The cast base of an industrial robot is open underneath, with wiring inside. Design the part that closes it. It goes on before the robot is set on its plinth.

- The opening is round, 300 mm across, and its centre is the datum.
- The flat, unmachined face round it is free out to 346 mm across, where the base's feet begin.
- That face stands 8 mm above the floor. Nothing may touch the floor.
- The part carries only its own weight and stray grease.
- Dry indoor shop; it is out of sight.
- Needed: 1,000 a year, at low cost.

With no load to carry, a flat disc is enough. It is laser-cut from 2 mm galvanised sheet, which needs no painting and no tool of its own.

A diameter of 330 mm laps the opening by 15 mm all round and stays 8 mm clear of the feet. Eight M4 screws on a 316 mm circle sit in that lap, about 121 mm apart, close enough to hold thin sheet against a cast face. Their 4.5 mm holes leave 4.75 mm of metal to the rim.

The height decides the rest: 2 mm of plate and a 4 mm screw head use 6 of the 8 mm, so 2 mm stay free above the floor. The disc has no bends and can go on either way up.

The part in CadQuery (millimetres):

```python
"""Floor plate, drawn about the opening's centre: z = 0 is the face against the base, and z points down to the floor."""

import cadquery as cq

FLOOR_PLATE_D, FLOOR_PLATE_T = 330, 2
BOLT_CIRCLE_D, BOLT_COUNT = 316, 8
BOLT_CLEARANCE_D = 4.5  # M4

result = (
    cq.Workplane("XY")
    .circle(FLOOR_PLATE_D / 2)
    .polarArray(BOLT_CIRCLE_D / 2, 22.5, 360, BOLT_COUNT)
    .circle(BOLT_CLEARANCE_D / 2)
    .extrude(FLOOR_PLATE_T)
)
```
